A sheet cover slides over a robot's column and is screwed to brackets on it. To slide, it needs play; once in place, the play has to go, or the screws will dent the sheet.

- Gap to fill: 2 mm, between the cover's inner face and a flat bracket face 84 mm long and 30 mm high.
- Two M5 screws, 58 mm apart about the middle of the bracket's length and 12.5 mm below its upper edge, are already started through the gap.
- The only way in is along the bracket, from the cover's open edge, 106.5 mm from the midpoint between the screws. A cabinet later closes that edge, so nothing may stand out of it.
- Indoor air; never seen again after assembly.
- 1,200 a year.

Since the screws are already in place, a plate with holes cannot go in. This one is a fork. A 6 mm slot, open at the front, passes over both M5 screws. Its closed end meets the screw nearer the cover's edge, which stops the fork in the right place.

It is laser cut from 2 mm galvanised sheet, the thickness of the gap. The zinc protects it without a coat of paint that would add thickness.

The fork is 24 mm high, centred on the screws, so it stays 0.5 mm below the bracket's upper edge and leaves two prongs of 9 mm under the clamped sheet. It is 140 mm long. The front covers the bracket's full 84 mm, and the tail ends 98 mm from the midpoint of the screws. That is 8.5 mm inside the cover's edge: near enough to push home, and clear of the cabinet.

CAD program (OpenSCAD, mm):

```openscad
// Cover packer. A fork that is pushed in from the cover's open end, over the two started screws of a stay.

$fn = 96;

STAY_L = 84;
STAY_PITCH = 58;
// the cover passes its stays with this thickness of play, which forked packers then fill
PACKER_L = 140;
PACKER_H = 24;
PACKER_T = 2;
PACKER_SLOT = 6;

module rounded_rectangle(length, width, radius) {
    offset(r = radius)
        square([length - 2 * radius, width - 2 * radius], center = true);
}

module slot(x0, x1, width) {
    hull()
        for (x = [x0, x1])
            translate([x, 0])
                circle(d = width);
}

module packer() {
    linear_extrude(height = PACKER_T)
        difference() {
            translate([(PACKER_L - STAY_L) / 2, 0])
                rounded_rectangle(PACKER_L, PACKER_H, 3);
            // runs out through the end at -STAY_L / 2
            slot(-STAY_L / 2 - PACKER_SLOT, STAY_PITCH / 2, PACKER_SLOT);
        }
}

packer();
```
